This part closes the battery opening in the floor of a beach robot and carries the pack. Sizes are from the opening's centre, x lengthwise.

- Opening: 129 x 141 mm, with two strap slots 22 mm wide and 146 mm long at x = ±34.
- M4 threads in the floor at (±55, ±80), (0, ±80) and (±73, 0).
- A 3 mm foam gasket, open inside for 130 x 146 mm, lies between hatch and floor. It must stop at 2 mm when the screws are tight.
- The pack, 2.3 kg, stands on two straps, 20 mm wide and 2 mm thick, at x = ±34. With foam pressure and a 3 g jolt it pushes down with 260 N.
- Water that gets into the body must not stand round the pack.
- Nothing more than 10 mm below the floor, because of stones. Salt water.
- Ten a year.

A flat plate is enough if it is stiff. Taking the 260 N as spread over the 160 mm between the screw rows, the moment is 260 x 160 / 8 = 5,200 N·mm. Across the middle, less two screw holes, 3 mm sheet has 225 mm³, so the stress is 23 MPa. 5052 aluminium bears that easily and resists salt. With 70,000 N/mm² and 337 mm⁴ the plate sags 5 x 260 x 160³ / (384 x 70,000 x 337) = 0.6 mm in the middle, where no gasket lies, so it is stiff enough too.

The outline of 164 x 176 mm leaves 8 to 9 mm outside the screw centres. The eight holes are 7.1 mm wide, not M4 clearance: each takes a clinched bush that reaches 2 mm above the plate and stops the gasket's squeeze there.

On level ground the hatch is the lowest point, so it drains the body; on a slope, four 8 mm holes in the corners of the floor drain the body's ends. Six 8 mm holes lie in pairs at x = 0 and ±54, between and beside the straps, which hold the pack 2 mm clear of them.

Laser cutting does it all in one step, with no bends.

The model, in build123d:

```python
"""Battery hatch."""

import math
from build123d import *

LEFT, RIGHT = SIDES = (-1, 1)
Z = Vector(0, 0, 1)
GASKET_GAP = 2
THICK_SHEET = 3
DRAIN_D = 8
HATCH, HATCH_SCREWS = (164, 176), [(x, side * 80) for side in SIDES for x in (-55, 0, 55)] + [(end * 73, 0) for end in SIDES]
HATCH_DRAINS = [(x, side * 58) for x in (-54, 0, 54) for side in SIDES]  # in the three bays between the straps, on which the pack stands; it shields them from splashes
HATCH_SPACER = (7.1, 4.2, THICK_SHEET + GASKET_GAP)


def corners_of(size, x=0, y=0):
    return [(x + a * size[0] / 2, y + b * size[1] / 2) for a, b in ((-1, -1), (1, -1), (1, 1), (-1, 1))]


def oblong(size, r, x=0, y=0):
    return [(*p, r) for p in corners_of(size, x, y)]


def outline(plane, corners):
    """A closed sketch through corners (x, y) or (x, y, radius)."""
    points, turns = [Vector(*c[:2]) for c in corners], []
    for k, (c, p) in enumerate(zip(corners, points)):
        a, b = (points[k - 1] - p).normalized(), (points[(k + 1) % len(points)] - p).normalized()
        r, half = c[2] if len(c) > 2 else 0, math.radians(a.get_angle(b)) / 2
        turns.append([p + a * (r / math.tan(half)), p + (a + b).normalized() * (r / math.sin(half) - r), p + b * (r / math.tan(half))] if r else [p])
    with BuildSketch(plane) as sketch:
        with BuildLine():
            for before, turn in zip(turns[-1:] + turns, turns):
                if (turn[0] - before[-1]).length > 1e-6:
                    Line(before[-1], turn[0])
                if len(turn) == 3:
                    ThreePointArc(*turn)
        make_face()
    return sketch.sketch


def prism(plane, corners, length, mode=Mode.ADD):
    extrude(outline(plane, corners), amount=length, dir=plane.z_dir, mode=mode)


def aim(at, way):
    """A place whose z points along way."""
    return Plane(at, z_dir=way).location


def rods(places, way, d, length, mode=Mode.ADD):
    with Locations(*[aim(at, way) for at in places]):
        Cylinder(d / 2, length, align=(Align.CENTER, Align.CENTER, Align.MIN), mode=mode)


def holes(places, way, d, length):
    rods(places, way, d, length, Mode.SUBTRACT)


def on(z, points):
    return [(x, y, z) for x, y in points]


with BuildPart() as hatch:
    prism(Plane.XY, oblong(HATCH, 8), THICK_SHEET)
    holes(on(0, HATCH_SCREWS), Z, HATCH_SPACER[0], THICK_SHEET)
    holes(on(0, HATCH_DRAINS), Z, DRAIN_D, THICK_SHEET)

result = hatch.part
```
